Where a bolt passes through a hollow steel box section, something has to keep the walls from being drawn together. This part does that at three places on a mower's frame, so 900 are needed a year. Each section is 40 mm deep along the bolt, with 16 mm holes in both walls, and the part is welded in flush with the outer faces. Two of the bolts are M10, tightened to 18 kN; the third, an M8 that holds a beacon, has its head straight on the part's end. The frame vibrates and stands in the rain.

All the bolt's force goes through this piece in compression, so a plain tube is enough. I saw it from 5/8 inch S235 tube, 15.875 mm outside and 2.4 mm thick, which slips into the 16 mm holes without machining.

The bore is 11.1 mm and lets the M10 bolt through with about 1 mm to spare. For the beacon's M8 it is too wide: that bolt can sit 1.5 mm off centre, and its head, whose bearing face may be only 11.6 mm across, then hangs over the hole on one side. So I ask the designer of the beacon's mounting for an M8 washer under that head, 16 mm across and 1.6 mm thick. Even pushed fully to one side, it reaches 0.7 mm past the bore's edge, and the 50 mm bolt still enters the beacon's thread by 8.4 mm. The ring has an area of 102 mm², so 18 kN gives 177 MPa, against a yield of 235 MPa. The full preload of a class 8.8 bolt, about 26 kN, would be too much, and the tightening torque must respect that.

The length is 40 mm, equal to the section's depth. The end welds are dressed flush, so that the bolted parts lie flat.

The part in build123d (millimetres):

```python
"""Short crush tube."""

from build123d import *

Z = Vector(0, 0, 1)
HOOP = (40, 60, 2)
CRUSH_TUBE = (15.875, 2.4)


def rod(start, way, d, length, mode=Mode.ADD):
    with Locations(Plane(start, z_dir=way)):
        Cylinder(d / 2, length, align=(Align.CENTER, Align.CENTER, Align.MIN), mode=mode)


def bore(start, way, d, length):
    rod(start, way, d, length, Mode.SUBTRACT)


length = HOOP[0]

with BuildPart() as tube:
    rod((0, 0, 0), Z, CRUSH_TUBE[0], length)
    bore((0, 0, 0), Z, CRUSH_TUBE[0] - 2 * CRUSH_TUBE[1], length)

result = tube.part
```
